- Magnetic block in the leg of a choke between an inverter's bridge and the grid. It divides the leg's air gap into short ones.
- Each of the choke's two legs has 27.2 mm between the pole faces of its C-cores. Three blocks and four spacers of 0.8 mm fill this length.
- The pole faces measure 16 × 45 mm.
- The leg's pieces slide into an insulating sleeve with a bore of 17 × 46 mm and 1.5 mm corners. The foil winding begins 1.5 mm from the leg's sides.
- Flux: up to 1.17 T at the trip current of 135 A, with ripple from 16 kHz switching. Stray flux at the gaps enters the block's sides too.
- The choke is potted in silicone.
- Six blocks a choke and three chokes an inverter make 72,000 a year.

The leg's length gives the block's: (27.2 − 4 × 0.8) / 3 = 8 mm. Its face matches the poles at 16 × 45 mm.

Without blocks each leg would have one gap of 3.2 mm. Stray flux bulges out about as far as a gap is long, so it would reach the foil 1.5 mm away and heat it. At 0.8 mm it stays mostly short of the foil. The gaps lie 8.8 mm apart, so their stray fields hardly meet.

Between two gaps, flux enters from the sides as well as the ends. In ribbon it would drive eddy currents across the broad faces. Iron powder with insulated grains resists them in every direction, so I press the block from that and cure it. Sintering would join the grains and lose this.

The press works along the 8 mm, the shortest way through the powder, which helps even density. A plain block needs no draft. Its square edges still pass the sleeve's corners.

CAD program (CadQuery, mm):

```python
"""Output core block."""

import cadquery as cq

BUILD = 16
STRIP = 45
BLOCK = 8

result = cq.Workplane("XY").box(BLOCK, BUILD, STRIP)
```
